- Closes the battery bay under a toy drone. Parents open it at every charge. Toy rules demand a tool, and no small part may come loose.
- Datum: centre of the belly's outer face, z into the bay, front toward +y.
- Opening: x from -10.6 to 15.5, y from -22.2 to 22.2. Two round walls of 25.3 mm radius about (34.5, ±34.5) cut its right corners. At the rear it runs out to y -23 for x within ±10.6.
- Two fixed ledges at the front edge, x ±7.4: 3.4 mm wide, 1.6 mm long, from z 0 to 1.0.
- A brass M2 insert at (0, -20.3), its face at z 1.1.
- A 9 g cell and its plug rest on the door, also in falls of 1.5 m.
- 200,000 a year.

One screw is the least that satisfies the toy rules, so the front has to hold by shape. Two tongues, 3.0 mm wide and 1.2 mm thick, reach 1.25 mm over the ledges. The rear then swings up and is screwed into the insert.

The door is a flat ABS plate, 1.1 mm thick, stiff enough to carry the cell. It lies flush with the belly and bears on the end of the insert's boss, with 0.15 mm of play at the sides. The plate is notched round the ledges, and a plain two-plate mould forms it all.

To keep the screw from getting lost, its hole is 1.6 mm wide. The M2 thread is driven through once at assembly. After that a 1.4 mm waist under the head turns freely in the hole, and the screw doesn't drop out by itself. Opening the door must not wind it out either, for a loose screw is a small part. With a waist of 1.5 mm and the insert's face at z 1.1, the thread would meet the hole that it cut after one turn, 0.4 mm, and the insert could drive it on outward for almost nine turns more. So the waist is 3.2 mm long on a 5 mm screw, and the belly's designer is asked to set the insert's face at z 3.2, 2.1 mm deeper than in the brief, behind a 3.3 mm bore. The boss still ends at z 1.1, where the door bears on it. The 1.8 mm of thread then leaves the insert 0.3 mm before it would reach the door. The long waist alone isn't enough: with the insert left at z 1.1, the brass would still drive the thread into the door. Until the insert has moved, the door misses the brief and mustn't be made. The model below shows only the door, without the insert or the screw. Whether the thread can wind its way back out over many charges is to be tested.

Three ridges, 0.3 mm high, give the thumb a grip.

The model, in CadQuery:

```python
"""Battery door. The belly's outer face, z 0 in the brief, lies at z = 14.5 here; x and y are the same."""

import math
import cadquery as cq

ROTOR = 34.5                        # each rotor axis from the middle, in x and in y
WALL = 0.8                          # PP mouldings
CLEAR = 1.6
SHELL = 1.1                         # ABS mouldings
BELLY_X, BELLY_Y, BELLY_Z, BELLY_CUT_R = 16.3, 23.0, 14.5, 24.5
BAY_X = 10.6
BAY_Y = BELLY_Y - WALL
GALLERY_X = BELLY_X - WALL
DOOR_TOP = BELLY_Z + SHELL
DOOR_PLAY = 0.15
DOOR_SCREW_Y = -20.3
LEDGE_X, LEDGE_W, LEDGE_L = 7.4, 3.4, 1.6


def tan(degrees):
    return math.tan(math.radians(degrees))


def block(x0, x1, y0, y1, z0, z1):
    """A block with these sides."""
    return cq.Workplane("XY", origin=(x0, y0, z0)).box(x1 - x0, y1 - y0, z1 - z0, centered=False)


def bay_room(inset, top):
    """The battery bay with its gallery; two rings cut its corners."""
    rings = (
        cq.Workplane("XY", origin=(0, 0, BELLY_Z))
        .pushPoints([(ROTOR, ROTOR), (ROTOR, -ROTOR)])
        .circle(BELLY_CUT_R + WALL + inset)
        .extrude(top - BELLY_Z)
    )
    return (
        block(inset - BAY_X, GALLERY_X - inset, inset - BAY_Y, BAY_Y - inset, BELLY_Z, top)
        .cut(rings)
        .union(block(inset - BAY_X, BAY_X - inset, -BELLY_Y, 1 - BAY_Y, BELLY_Z, top))
    )


def make_battery_door():
    """Two tongues hook over the bay's ledges, the rear swings up, and one captive screw locks it"""
    front = BAY_Y - DOOR_PLAY
    notches = (
        cq.Workplane("XY", origin=(0, 0, BELLY_Z))
        .pushPoints([(-LEDGE_X, BAY_Y), (LEDGE_X, BAY_Y)])
        .rect(LEDGE_W + 2 * DOOR_PLAY, 2 * (LEDGE_L + DOOR_PLAY))
        .extrude(SHELL)
    )
    door = bay_room(DOOR_PLAY, DOOR_TOP).cut(notches)

    root = BAY_Y - LEDGE_L - 2.2
    tongue = (
        cq.Workplane("YZ")
        .polyline([
            (root, DOOR_TOP),
            (front - 0.7, DOOR_TOP),
            (front - 0.2, DOOR_TOP + 0.3),
            (front - 0.2, DOOR_TOP + SHELL + 0.1),
            (root + 0.9, DOOR_TOP + SHELL + 0.1),
        ])
        .close()
        .extrude((LEDGE_W - 0.4) / 2, both=True)
    )
    for s in (-1, 1):
        door = door.union(tongue.translate((s * LEDGE_X, 0, 0)))

    # The screw's thread is driven through this tight hole once, and then keeps it in the door; three ridges give the thumb a grip
    # The screw's waist is 3.2 long and the insert's face must lie 2.1 above the door, so that the thread leaves the insert before it reaches this hole
    door = door.cut(
        cq.Workplane("XY", origin=(0, DOOR_SCREW_Y, BELLY_Z)).circle(CLEAR / 2).extrude(SHELL)
    )
    lean = 0.3 * tan(20)
    ridge = (
        cq.Workplane("XY", origin=(0, 0, BELLY_Z - 0.3))
        .rect(10 - 2 * lean, 1 - 2 * lean)
        .workplane(offset=0.3)
        .rect(10, 1)
        .loft(ruled=True)
    )
    for k in range(3):
        door = door.union(ridge.translate((0, -13 + 2 * k, 0)))
    return door


result = make_battery_door()
```
